Cloth covers our robot's elbow. Without support it would sag, so it needs a flexible form inside that children can squeeze. Order size: 2,000 a year.

Distances run along the arm's centre line from the elbow's axis.
- Above: the arm ends in an oval spigot, 136 × 80 mm, from 51 to 42 mm above the axis. It has a bead 0.7 mm high, about 3 mm from its upper end.
- Below: the hand's base is 85 mm down. Its round stem, up to 64 mm across, comes up inside.
- Outside: 1 mm of cloth, which must finish at 144 × 88 mm. Its curved seam crosses the forearm 21 to 39 mm below the axis, and sinks 0.6 mm into the form.
- Inside: a servo and a fork need the space.

The joint bends from 0 to 70° in the plane of the oval's long side and rests at 28°. Bending may take no more than 0.5 N·m from the servo.

A closed rubber tube would buckle and fight the servo. I keep the tube's shape but slot it into hoops. It is pressed in EPDM of Shore A 40, 3 mm thick, round a loose core that the soft rubber can be peeled off.

It is moulded at the rest angle of 28°, so at rest it is free of stress. From there the full bend adds 42°. On the inside of the bend, 71 mm from the centre line, that shortens the tube by 0.73 × 71 = 52 mm. Four slots on each side, 22 mm wide at the centre line, close by up to 62 mm there, so the hoops do not jam.

Two spines, 30 mm wide, join the hoops. They run along the middle of the flat faces, where bending hardly changes their length. I expect about 0.25 N·m, to be tested.

The upper end has a groove for the spigot's bead. The lower end is a 3 mm wall with a 68 mm hole for the stem.

The model, in CadQuery:

```python
"""Elbow insert."""

import math
import cadquery as cq

CLOTH = 1
RUBBER = 3
ARM_W = 144
ARM_T = 88
ARM_SEAM = 195
ELBOW = 246
ELBOW_BEND = 28
ELBOW_R = 165
WRIST = 85
CURVED_SEAM = ((-80, -38.5), -2.5, ((300, 20), (75, -32), (15,)))  # from the back of the forearm to the front
CUFF_HOLE = 68
ELBOW_SLOTS, ELBOW_SLOT_W, ELBOW_SPINE = range(12, 120, 31), 22, 30  # they close by 62 mm, where the full bend takes 52
BEAD = 0.7


def tan(degrees):
    return math.tan(math.radians(degrees))


def polar(r, degrees):
    return r * math.cos(math.radians(degrees)), r * math.sin(math.radians(degrees))


def contour(start, heading, steps, inset=0.0):
    """The points of tangent lines (length,) and arcs (radius, turn to the left), with each arc's middle. inset moves them to the left."""

    def left(way):
        return cq.Vector(*polar(1, way + 90))

    at = cq.Vector(*start)
    points = [at + left(heading) * inset]
    for step in steps:
        if len(step) == 1:
            at = at + cq.Vector(*polar(step[0], heading))
            points.append(at + left(heading) * inset)
        else:
            radius = math.copysign(*step)
            centre = at + left(heading) * radius
            points += [centre - left(heading + step[1] * f) * (radius - inset) for f in (0.5, 1)]
            heading += step[1]
            at = centre - left(heading) * radius
    return [(p.x, p.y) for p in points]


def seam_band(half):
    """The curved seam, half a width to each side of its contour, through the whole forearm."""
    one, other = (contour(*CURVED_SEAM, side * half) for side in (1, -1))
    return (
        cq.Workplane("XY", origin=(0, 0, -ARM_T))
        .moveTo(*one[0])
        .threePointArc(one[1], one[2])
        .threePointArc(one[3], one[4])
        .lineTo(*one[5])
        .lineTo(*other[5])
        .lineTo(*other[4])
        .threePointArc(other[3], other[2])
        .threePointArc(other[1], other[0])
        .close()
        .extrude(2 * ARM_T)
    )


CUFF_STEP = CLOTH + RUBBER


def cuff_bead(play=0):
    """The bead round the arm's spigot, over which the elbow's rubber is drawn."""
    ovals = [
        cq.Workplane("XZ", origin=(0, -ARM_SEAM - down, 0))
        .ellipse(ARM_W / 2 - CUFF_STEP + out, ARM_T / 2 - CUFF_STEP + out)
        .val()
        for down, out in ((2 - play, -0.1), (2.4 - play, BEAD + play), (3.6 + play, BEAD + play), (6 + play, -0.1))
    ]
    return cq.Workplane(obj=cq.Solid.makeLoft(ovals, True))


def to_forearm(body):
    return body.rotate((0, 0, 0), (0, 0, 1), ELBOW_BEND)


def elbow_tube(inset, end, above=0):
    """The right elbow's skin about its axis, from the upper end of the arm's spigot to `end` down the forearm."""
    reach, top = ELBOW_R * tan(ELBOW_BEND / 2), ELBOW - ARM_SEAM + above
    oval = ARM_W / 2 - inset, ARM_T / 2 - inset
    upper = cq.Workplane("XZ", origin=(0, reach, 0)).ellipse(*oval).extrude(reach - top)
    bend = cq.Workplane("XZ", origin=(0, reach, 0)).ellipse(*oval).revolve(ELBOW_BEND, (ELBOW_R, 0), (ELBOW_R, 1))
    lower = cq.Workplane("XZ", origin=(0, -reach, 0)).ellipse(*oval).extrude(end - reach)
    return upper.union(bend).union(to_forearm(lower))


def seamed_elbow(inset, end, above=0):
    """The same, with the curved seam sunk into it."""
    band = to_forearm(seam_band(0.8 + inset))
    return elbow_tube(inset, end, above).cut(band.cut(elbow_tube(inset + 0.6, end + 1, above + 1)))


def elbow_station(down, across):
    """A point beside the elbow's centre line, so far down it from the upper end of the arm's spigot."""
    reach = ELBOW_R * tan(ELBOW_BEND / 2)
    along = down - (ELBOW - ARM_SEAM - reach)
    bend = min(max(along / ELBOW_R, 0), math.radians(ELBOW_BEND))
    x, y = across - ELBOW_R, bend * ELBOW_R - along
    return (
        ELBOW_R + x * math.cos(bend) - y * math.sin(bend),
        reach + x * math.sin(bend) + y * math.cos(bend),
    )


def elbow_slot(down, side):
    corners = ((down, ELBOW_SPINE / 2), (down + ELBOW_SLOT_W, ELBOW_SPINE / 2), (down + ELBOW_SLOT_W, ARM_W / 2 + 5), (down, ARM_W / 2 + 5))
    return (
        cq.Workplane("XY", origin=(0, 0, -ARM_T))
        .polyline([elbow_station(at, side * across) for at, across in corners])
        .close()
        .extrude(2 * ARM_T)
        .edges("|Z")
        .fillet(2)
    )


def elbow_hollow(above):
    return elbow_tube(CUFF_STEP, WRIST - CUFF_STEP, above).union(cuff_bead(0.1).translate((0, ELBOW, 0)))


def make_elbow_insert():
    """Rubber hoops, Shore A 40, on two side spines: they hold the cloth's shape and cost the servo a quarter of a newton metre."""
    cuff_hole = cq.Workplane("XZ", origin=(0, -WRIST, 0)).circle(CUFF_HOLE / 2).extrude(-2 * CUFF_STEP)
    hoops = seamed_elbow(CLOTH, WRIST - CLOTH).cut(elbow_hollow(1)).cut(to_forearm(cuff_hole))
    for side in (-1, 1):
        for down in ELBOW_SLOTS:
            hoops = hoops.cut(elbow_slot(down, side), clean=False)
    return hoops


result = make_elbow_insert()
```
